Turned a quarter clockwise by a load port's key, this part unlatches half a wafer pod's door by drawing two 5 mm pins, straight above and below its axis, from radius 28 to 19 against 40 N each, and the latched pins must not turn it back. Measured outward from the housing's floor, it turns on a 21.6 spigot 3.5 high, under a cover at 13.3 with a 26.4 collar from 12.0; the pins span 8.6 to 12.8; the key, which enters by a 5.3 x 14 slot in the cover and is upright when latched, reaches in to 5.8. A leaf spring 39.5 to the left carries a nose of radius 6 that must click in at both ends, two stops at radius 41 end the turn of a 5 mm wide lug 45 degrees above and below the right-hand side, the key gives up to 1.7 N m, and 40,000 dry-running pieces are needed yearly.

Two curved slots in a disc turn the key's quarter turn into 9 of travel. Each starts at radius 28 square to the radius, so a push on a latched pin has no lever. The steepest point moves a pin 8.1 per radian: 2 × 40 N × 8.1 = 0.65 N m before friction.

- Disc: 38 in radius, 3 thick, slots 5.4 wide.
- Two 120 degree notches, 90 apart, take the nose. One leaves a 2.4 web beside a slot, the disc's narrowest place.
- Lug: 5 wide. At 1.7 N m it sees 1700 / 41 = 41 N, which acts 3 outside the rim: 41 × 3 / 12.5 mm³ = 10 MPa.
- Hubs of 26, bored 22, run on the spigot and in the collar, with 0.2 of end play at each side.
- The key's socket has a chamfered mouth.

PEEK, injection-moulded, runs dry and keeps its shape. The gate sits on the rim, away from the notches.

The part in OpenSCAD (millimetres):

```openscad
// Cam. A quarter turn draws two pins in; latched, they stand at the dead centre of the slots, at their outer ends.
// Drawn latched. z runs outward along the cam's axis, and the housing's floor lies at z = FLOOR, not at 0.

$fn = 144;

DRAFT = 1;
PLAY = 0.2;
DOOR_T = 20;
KEY_SLOT = [5.3, 14];
KEY_DEPTH = 10;
KEY_TURN = 90;
FLOOR = 4.2;
COVER_T = 2.5;
COVER_Z = DOOR_T - COVER_T;
CAM_R = 38;
CAM_Z = 13;
CAM_T = 3;
HUB_D = 26;
HUB_BORE = 22;
LUG_R = CAM_R + 3;
LUG_W = 5;
PIN_R = 28;
PIN_D = 5;
THROW = 9;
NOSE_R = 6;
NOSE_DROP = 4;
NOTCH_FLANK = 30;
eps = 0.01;

inner = PIN_R - THROW;
root = CAM_R - NOSE_DROP + NOSE_R - NOSE_R / cos(NOTCH_FLANK);
rise = 10 * tan(NOTCH_FLANK);
top = COVER_Z - PLAY;
socket_z = DOOR_T - KEY_DEPTH;

// Arc of each slot's centre line, about [0, track_y]
track_y = (pow(PIN_R, 2) - pow(inner, 2)) / (2 * PIN_R);
track_r = PIN_R - track_y;
track_end = 180 + atan(track_y / inner);

// Points of an arc from angle a0 to a1, without the first one.
function arc(c, r, a0, a1, n = 64) =
    [for (i = [1:n]) let (a = a0 + (a1 - a0) * i / n) c + r * [cos(a), sin(a)]];

// Extrudes a convex profile from height z0 to z1, narrowing by the draft.
// The wide end runs on by eps, into the wall it stands on or out of the face it opens.
module drafted(z0, z1, draft = DRAFT) {
    h = abs(z1 - z0);
    translate([0, 0, z0])
        mirror([0, 0, z1 < z0 ? 1 : 0])
            hull() {
                translate([0, 0, -eps])
                    linear_extrude(eps) children();
                translate([0, 0, h - eps])
                    linear_extrude(eps) offset(delta = -h * tan(draft)) children();
            }
}

// A round boss or cored hole, d across at z0.
module post(d, z0, z1) {
    drafted(z0, z1) circle(d = d);
}

// A rib, pad or pocket, length by width at z0.
module pad(length, width, z0, z1, draft = DRAFT, r = 0) {
    drafted(z0, z1, draft)
        if (r > 0)
            offset(r = r) square([length - 2 * r, width - 2 * r], center = true);
        else
            square([length, width], center = true);
}

module slot() {
    w = PIN_D / 2 + PLAY;
    c = [0, track_y];
    end = c + track_r * [cos(track_end), sin(track_end)];
    polygon(concat(
        arc(c, track_r + w, 90, track_end),
        arc(end, w, track_end, track_end + 180),
        arc(c, track_r - w, track_end, 90),
        arc([0, PIN_R], w, 270, 450)
    ));
}

module disc() {
    difference() {
        union() {
            difference() {
                circle(CAM_R);
                // V notches that centre the key slot at both ends of the turn
                for (a = [180, 180 + KEY_TURN])
                    rotate(a) translate([root, 0])
                        polygon([[0, 0], [rise, -10], [rise, 10]]);
            }
            // lug that ends the turn on the housing's stops
            rotate(KEY_TURN / 2) translate([LUG_R - 1, 0])
                square([6, LUG_W], center = true);
        }
        for (a = [0, 180])
            rotate(a) slot();
    }
}

module cam() {
    difference() {
        union() {
            difference() {
                union() {
                    translate([0, 0, CAM_Z]) linear_extrude(CAM_T) disc();
                    post(HUB_D, CAM_Z, FLOOR + PLAY);
                    post(HUB_D, CAM_Z + CAM_T, top);
                }
                post(HUB_BORE, FLOOR + PLAY, CAM_Z);
                post(HUB_BORE, top, CAM_Z + CAM_T);
            }
            pad(KEY_SLOT[0] + 4.5, KEY_SLOT[1] + 4, CAM_Z, socket_z - 2, r = 2.5);
        }
        pad(KEY_SLOT[0] + 0.2, KEY_SLOT[1] + 0.2, CAM_Z + CAM_T, socket_z);
        pad(KEY_SLOT[0] + 1.8, KEY_SLOT[1] + 1.8, CAM_Z + CAM_T, CAM_Z + CAM_T - 1, 45);  // lead-in for the key
    }
}

cam();
```
